Closes the rod end of an air cylinder, guides the rod and lets air in. Datum: outer face and bore axis.

- Barrel: 50 mm square, face at 14.5 mm, bore 32 mm with a 1 mm lead-in. Sealed by an O-ring 30 x 1.
- Piston: its rim reaches 18.9 mm as its rubber pad lands, then up to 0.94 mm further. The pad stands 4.2 mm ahead of the rim, 26 mm across at its base and 22.6 mm at its face.
- Rod 11.96 mm, in a bush 12 x 14 x 8 and a wiper seal 12 x 18 x 4.5.
- Four M10 x 1 screws on a 32 mm square, heads 15.5 mm across and 7.7 mm high, flush with the outer face.
- G1/8 port on one side, for a fitting with a 12.6 mm seat. Switch slots on the other three continue the barrel's.
- Loads: 540 N across the bush, 3.0 kN from the pad, 10 bar in use and 15 bar in test.
- 5,000 a year.

The bush seat, seal groove and spigot must be true to each other, or the rod runs off the bore's axis. I turn them in one chucking from a sawn length of 6061-T6 profile that already has the slots; the pockets and air ways are milled.

The pad's landing fixes the recess floor at 18.9 - 4.2 = 14.7 mm. The spigot ends at 17.7 mm, so the piston has 1.2 mm before metal meets, against 0.94 mm needed. Its O-ring groove starts at 15.5 mm, just past the lead-in.

The bush is pressed in from inside against a web, with the seal's closed groove in front.

The port sits 8 mm from the outer face, so the 12.6 mm seat ends at 14.3 mm, still on the cap. From it a 3.5 mm radial hole meets a 2.6 mm axial one at 12.9 mm radius. The axial hole opens outside the pad's face, so the landed pad can't cover it.

The part in CadQuery (millimetres):

```python
"""Front cap."""

import math
import cadquery as cq

BORE = 32
CAP_T = 14.5
BREAK = 0.3  # broken edges and small lead-ins
LEAD_L, LEAD_ANGLE = 1, 20  # lead-ins for seals and bush; the barrel's mouth opens wider than the largest free seal
SIDE = 50
CAP_CORNER_R = 11
SLOT_SIDES = (0, 90, 180)
SLOT_PITCH = 9
SLOT_W = 5.5  # slot for 8 mm slot-type proximity switches
SLOT_DEPTH = 6.5
SLOT_ROOM_W, SLOT_ROOM_H = 6.4, 3  # the switch's foot slides in here
SLOT_EDGE_R = 0.4
SCREW_SQUARE = 32  # pattern of the four M10 x 1 screws
POCKET_W, POCKET_DEPTH = 16.4, 7.7
POCKET_LIP = 13  # from the middle of a side to the pocket's edge
CAP_HOLE_D = 10.5  # ISO 273 fine
SPIGOT_D, SPIGOT_L, SPIGOT_BREAK = BORE - 0.04, 3.2, 0.2  # f7 in the bore
CAP_GROOVE_D, CAP_GROOVE_W = 30.5, 1.3  # squeeze 24%, fill 80%
CAP_GROOVE_AT = CAP_T + LEAD_L  # the whole groove lies past the barrel's lead-in
RECESS_D = 28.5  # takes the piston's pad; its floor is the end stop
PORT_AT = 8  # from the end face
PORT_D = 9.73
PORT_CORE = 8.8
PORT_TAP_L, PORT_DRILL_L = 8, 9.5
AIR_D = 3.5  # radial air way
DRILL_POINT = 140
PORT_SEAT = (SIDE / 2, 0, PORT_AT)
PAD_T = 4.2
PAD_ROOM = 1.2  # between the piston's rim and a spigot as the pad lands
FRONT_FLOOR = CAP_T + SPIGOT_L + PAD_ROOM - PAD_T
BUSH_OD = 14
BUSH_L = 8
BUSH_AT = FRONT_FLOOR - BUSH_L
WEB_D = 12.8  # the bush stops on this web
ROD_SEAL_OD, ROD_SEAL_AT, ROD_SEAL_GROOVE = 18, 1.4, 4.5
WIPER_BORE = 15.5
FEED_D, FEED_R = 2.6, 12.9  # axial air way at the recess's wall, clear of the pad
FEED_PAST = 1  # each air way runs this far past the other's axis
FRONT_AIR_L, FEED_L = SIDE / 2 - FEED_R + FEED_PAST, FRONT_FLOOR - PORT_AT + FEED_PAST
LEAD_SLOPE = math.tan(math.radians(LEAD_ANGLE))


def turned(*points):
    """A solid of (radius, z) points, revolved about z."""
    return cq.Workplane("XZ").polyline(points).close().revolve(360, (0, 0, 0), (0, 1, 0))


def drilled_hole(d, depth):
    """A hole drilled from z = 0 toward -z, with the drill's point."""
    point = d / 2 / math.tan(math.radians(DRILL_POINT / 2))
    return turned((0, 0), (d / 2, 0), (d / 2, -depth), (0, -depth - point))


def port_drilling(d, depth):
    """A hole drilled into the port's side of the cap."""
    return drilled_hole(d, depth).rotate((0, 0, 0), (0, 1, 0), 90).translate(PORT_SEAT)


def profile(corner_r):
    """The extrusion: a rounded square with two switch slots on each of three sides."""
    body = cq.Workplane("XY").rect(SIDE, SIDE).extrude(CAP_T).edges("|Z").fillet(corner_r)
    room_y = SIDE / 2 + SLOT_ROOM_H / 2 - SLOT_DEPTH
    rooms = (
        cq.Workplane("XY")
        .pushPoints([(-SLOT_PITCH / 2, room_y), (SLOT_PITCH / 2, room_y)])
        .slot2D(SLOT_ROOM_W, SLOT_ROOM_H)
        .extrude(CAP_T)
    )
    slots = (
        cq.Workplane("XY")
        .pushPoints([(-SLOT_PITCH / 2, SIDE / 2), (SLOT_PITCH / 2, SIDE / 2)])
        .rect(SLOT_W, 2 * SLOT_DEPTH - SLOT_ROOM_H)
        .extrude(CAP_T)
        .union(rooms)
    )
    for turn in SLOT_SIDES:
        body = body.cut(slots.rotate((0, 0, 0), (0, 0, 1), turn))

    def at_mouth(edge):
        x, y = abs(edge.Center().x), abs(edge.Center().y)
        return min(x, y) < SLOT_PITCH and max(x, y) > SIDE / 2 - 0.01

    return body.edges("|Z").filter(at_mouth).fillet(SLOT_EDGE_R)


def pocket():
    """The corner pocket at +x +y: a round end that opens to both sides."""
    side, c = POCKET_W / 2 / math.sqrt(2), SCREW_SQUARE / 2
    # where the round end stops, where the lip begins, and a point in the open
    wall = [(c - side, c + side), (POCKET_LIP, POCKET_LIP + 2 * side), (POCKET_LIP, SIDE / 2 + 1)]
    return (
        cq.Workplane("XY")
        .polyline([(y, x) for x, y in wall] + [(SIDE / 2 + 1, SIDE / 2 + 1)] + wall[::-1])
        .threePointArc((c - side, c - side), (c + side, c - side))
        .close()
        .extrude(POCKET_DEPTH)
    )


def cap_blank(floor):
    """The cap before its rod bore and air ways: outer face on z = 0, spigot with O-ring groove, recess down to z = floor, corner pockets and port."""
    r, root, top, recess = SPIGOT_D / 2, CAP_GROOVE_D / 2, CAP_T + SPIGOT_L, RECESS_D / 2
    spigot = turned(
        (0, CAP_T), (r, CAP_T), (r, CAP_GROOVE_AT), (root, CAP_GROOVE_AT),
        (root, CAP_GROOVE_AT + CAP_GROOVE_W), (r, CAP_GROOVE_AT + CAP_GROOVE_W),
        (r, top - SPIGOT_BREAK), (r - SPIGOT_BREAK, top), (0, top),
    )
    cap = profile(CAP_CORNER_R).union(spigot)
    cap = cap.cut(turned((0, floor), (recess, floor), (recess, top - BREAK), (recess + BREAK, top), (0, top)))

    corner = pocket()
    for turn in (0, 90, 180, 270):
        cap = cap.cut(corner.rotate((0, 0, 0), (0, 0, 1), turn))
    cap = (
        cap.faces("<Z")
        .workplane(offset=-POCKET_DEPTH, origin=(0, 0, 0))
        .rarray(SCREW_SQUARE, SCREW_SQUARE, 2, 2)
        .cskHole(CAP_HOLE_D, CAP_HOLE_D + 2 * BREAK, 90)
    )

    cap = cap.cut(port_drilling(PORT_CORE, PORT_DRILL_L))
    return (
        cap.copyWorkplane(cq.Workplane("YZ", origin=PORT_SEAT))
        .pushPoints([(0, 0)])
        .cskHole(PORT_D, PORT_D + 2 * BREAK, 90, depth=PORT_TAP_L)
    )


seal_end = ROD_SEAL_AT + ROD_SEAL_GROOVE
rod_bore = turned(
    (0, 0), (WIPER_BORE / 2 + BREAK, 0), (WIPER_BORE / 2, BREAK), (WIPER_BORE / 2, ROD_SEAL_AT),
    (ROD_SEAL_OD / 2, ROD_SEAL_AT), (ROD_SEAL_OD / 2, seal_end), (WEB_D / 2, seal_end),
    (WEB_D / 2, BUSH_AT), (BUSH_OD / 2, BUSH_AT), (BUSH_OD / 2, FRONT_FLOOR - LEAD_L),
    (BUSH_OD / 2 + LEAD_L * LEAD_SLOPE, FRONT_FLOOR), (0, FRONT_FLOOR),
)
radial = port_drilling(AIR_D, FRONT_AIR_L)
axial = drilled_hole(FEED_D, FEED_L).translate((FEED_R, 0, FRONT_FLOOR))

result = cap_blank(FRONT_FLOOR).cut(rod_bore).cut(radial).cut(axial)
```
